A turning disc valve must stay pressed against its plate as both wear. This fixed ring stands behind the disc, pushes it forward and feeds it with oil from port B. Depths run from the disc's rear face.

Neighbours:
- disc: flat steel, 49 mm across, with six 7 mm holes at radius 18.7 mm that need B at every angle;
- housing: bores of 48.4 mm to 8.5 deep, 45 mm to 24 and 26.4 mm to 32; port A opens in front of the first, B into the second, case oil at the floor of the third;
- O-rings 45 x 2 and 23 x 2, to part the three oils;
- spring: 15 mm outside, 300 N at 21 mm length, standing on the floor at 32;
- a fixed 4 mm pin at radius 17.2 mm, from 24 up to 3 deep, to stop rotation.

Either port may be at 250 bar, and the ring must push forward in both cases. It has to slide freely by some tenths of a millimetre. 10,000 a year.

The three diameters do the work: 48.34, 44.94 and 26.34 mm, each 0.06 mm under its bore. The larger O-ring lies loose between the head and the housing's step.

With B at pressure, oil pushes on the area between 48.4 and 26.4 mm, 1,290 mm². The disc side pushes back on about 1,100 mm², counting half of each land, so about 190 mm² is left for sealing. With A at pressure, the O-ring moves to the step, and oil acts on 249 mm² under the head against about 120 mm² at the outer land.

A channel 2 mm deep and 7.8 mm wide in the face keeps all six disc holes supplied. Twelve 4.5 mm holes lead into it, and one of them takes the pin. The spring sits in a 16 mm bore. Both O-rings are squeezed only 13 to 15%, so that 300 N still moves the ring.

It is turned from 20MnCr5, hardened, ground on its diameters and lapped on the face.

The model, in FreeCAD:

```python
"""Balance ring."""

import math
import FreeCAD as App
import Part
from FreeCAD import Vector

GROOVE_W = 2.7
DISC_D = 60
STEPS = [(DISC_D, 23), (48.4, 28.5), (45, 44), (26.4, 52)]  # the valve housing's bores and their depths, here from its joint face, 20 in front of the disc's rear face
RING_HEAD, RING_SKIRT, RING_L, RING_PLAY, RING_GLAND = 5.7, 11.5, 31, 0.06, 26
INNER_RING = 23
CHANNEL_R, CHANNEL_W, CHANNEL_H, RING_HOLE, RING_HOLES, RING_HOLE_R = 18.6, 7.8, 2, 4.5, 12, 17.2
RING_RECESS, RING_VENT, SPRING_BORE, SPRING_SEAT = 0.5, 8, 16, 11


def polar(r, angle):
    return r * math.cos(math.radians(angle)), r * math.sin(math.radians(angle))


def turned(*points):
    """A solid of revolution from (diameter, z) corners."""
    corners = [Vector(d / 2, 0, z) for d, z in points]
    profile = Part.Face(Part.makePolygon(corners + corners[:1]))
    return Part.makeSolid(profile.revolve(Vector(0, 0, 0), Vector(0, 0, 1), 360))


def tube(outside, bore, length, z):
    base = Vector(0, 0, z)
    return Part.makeCylinder(outside / 2, length, base).cut(Part.makeCylinder(bore / 2, length, base))


HEAD_D, SKIRT_D, SPIGOT_D = (d - RING_PLAY for d, _ in STEPS[1:])
RING_OUTSIDE = [(SPIGOT_D - 1, -RING_L), (SPIGOT_D, -RING_L + 0.8), (SPIGOT_D, -RING_SKIRT), (SKIRT_D - 1, -RING_SKIRT), (SKIRT_D, -RING_SKIRT + 1),
                (SKIRT_D, -RING_HEAD), (HEAD_D, -RING_HEAD), (HEAD_D, 0)]
RING_HOLE_PLACES = [polar(RING_HOLE_R, 90 + 360 * k / RING_HOLES) for k in range(RING_HOLES)]

part = turned(*RING_OUTSIDE, (STEPS[3][0], 0), (STEPS[3][0], -RING_RECESS), (RING_VENT, -RING_RECESS), (RING_VENT, -SPRING_SEAT), (SPRING_BORE, -SPRING_SEAT), (SPRING_BORE, -RING_L))
part = part.cut(tube(HEAD_D, INNER_RING, GROOVE_W, -RING_GLAND - GROOVE_W))
part = part.cut(tube(2 * CHANNEL_R + CHANNEL_W, 2 * CHANNEL_R - CHANNEL_W, CHANNEL_H, -CHANNEL_H))
for x, y in RING_HOLE_PLACES:
    part = part.cut(Part.makeCylinder(RING_HOLE / 2, RING_L, Vector(x, y, -RING_L)))

result = part
Part.show(result)
```
